Behind two opposite corners of a mobile robot hangs a safety scanner. A cover closes each of these corners and must come off with a hex key from outside to reach it.

Plan positions are from the middle of the base, heights from the floor:
- Outer faces flush with the neighbouring covers: 415 mm out at the end, 285 mm out at the side, corner radius 45 mm.
- The neighbours end at 111.75 mm across the end and 246.75 mm along the side.
- Fixing posts stand with their faces 1.5 mm inside the outer faces. They have M4 threads at 118.5 mm across the end and 253.5 mm along the side, at heights of 213 and 273 mm.
- A plate lies above, its underside at 290 mm. The neighbours' lower edges are at 197 mm, and the scanner looks out below.
- Bumpers take collisions; the cover sees hands and coolant mist.
- Yearly need: 240.

The posts leave 1.5 mm between their faces and the body's outer line, so the cover is 1.5 mm DC01 sheet. It is laser cut flat, holes included, then rolled to the 45 mm corner and powder coated white. Pressing would need a tool and gain nothing on a single curve.

It starts at the neighbours' lower line, so the scanner's view stays open. At the full 93 mm up to the plate, its top edge would touch, with no room for coating or for errors in the posts. The cover therefore ends 0.5 mm lower, at 289.5 mm, and stands 92.5 mm high. At each upright edge it leaves a 0.5 mm seam, enough for coating and small errors in the roll.

Four 4.5 mm holes take M4 button-head screws from outside. They lie 6.25 mm from the edges, so a 7.6 mm head still has about 2.4 mm of sheet beside it. The rolled corner stiffens the cover, which therefore needs no flanges. Its edges are broken by 0.3 mm because people handle it whenever the scanner is cleaned.

The model, in build123d:

```python
"""Corner cover."""

from collections import defaultdict
from build123d import *

CLEAR = {3: 3.4, 4: 4.5, 5: 5.5, 6: 6.6, 8: 9, 12: 13.5}
SHEET_EDGE = 0.3
WIDTH, LENGTH, CORNER, SHEET = 570, 830, 45, 1.5
COVER_Z = 197
PLATE_Z = 290
SEAM_GAP = 0.5
COVER_SEAM = (112, 247)
COVER_SCREWS_Z = (213, 273)
COVER_SCREW_IN = 6.5
DOWN = (Align.CENTER, Align.CENTER, Align.MAX)


def hole(diameter, depth):
    Cylinder(diameter / 2, depth, align=DOWN, mode=Mode.SUBTRACT)


def break_edges(sheet, thick, size):
    """Chamfers the outline and the windows of a plate or cover on both faces. Size 0 leaves it as the laser cuts it."""
    normals = defaultdict(list)
    for face in sheet.faces():
        for edge in face.edges():
            normals[edge].append(face.normal_at(edge.position_at(0.5)))
    square = [edge for edge, pair in normals.items() if abs(pair[0].dot(pair[-1])) < 0.1]
    if size:
        chamfer([edge for edge in square if not edge.is_closed and abs(edge.length - thick) > 0.01], size)


COVER_POSTS = [(COVER_SEAM[0] + COVER_SCREW_IN, -LENGTH / 2, 0), (WIDTH / 2, -COVER_SEAM[1] - COVER_SCREW_IN, 90)]


def wrap(x0, x1, y0, y1, z0, z1, inset=0.0, thick=SHEET):
    """The part of the body's outline, as a wall, that lies in a box."""
    with BuildPart() as wall:
        with BuildSketch(Plane.XY.offset(z0)):
            for step, mode in ((inset, Mode.ADD), (inset + thick, Mode.SUBTRACT)):
                RectangleRounded(WIDTH - 2 * step, LENGTH - 2 * step, CORNER - step, mode=mode)
            Polygon((x0, y0), (x1, y0), (x1, y1), (x0, y1), align=None, mode=Mode.INTERSECT)
        extrude(amount=z1 - z0)
    return wall.part


def on_end(x, z, out=0.0):
    """A place on the end's outer face, its z pointing outward and its y up."""
    return Pos(x, -LENGTH / 2 - out, z) * Rot(X=90)


def on_side(y, z, out=0.0):
    """A place on the side's outer face, its z pointing outward and its y up."""
    return Pos(WIDTH / 2 + out, y, z) * Location(Plane.YZ)


CORNER_SCREWS = [place for z in COVER_SCREWS_Z for place in (on_end(COVER_POSTS[0][0], z), on_side(COVER_POSTS[1][1], z))]
edge = SHEET_EDGE

with BuildPart() as cover:
    add(wrap(COVER_SEAM[0] + SEAM_GAP / 2, WIDTH, -LENGTH, -COVER_SEAM[1] - SEAM_GAP / 2, COVER_Z, PLATE_Z - SEAM_GAP))  # clears the plate above
    break_edges(cover, SHEET, edge)
    with Locations(CORNER_SCREWS):
        hole(CLEAR[4], SHEET)

result = cover.part
```
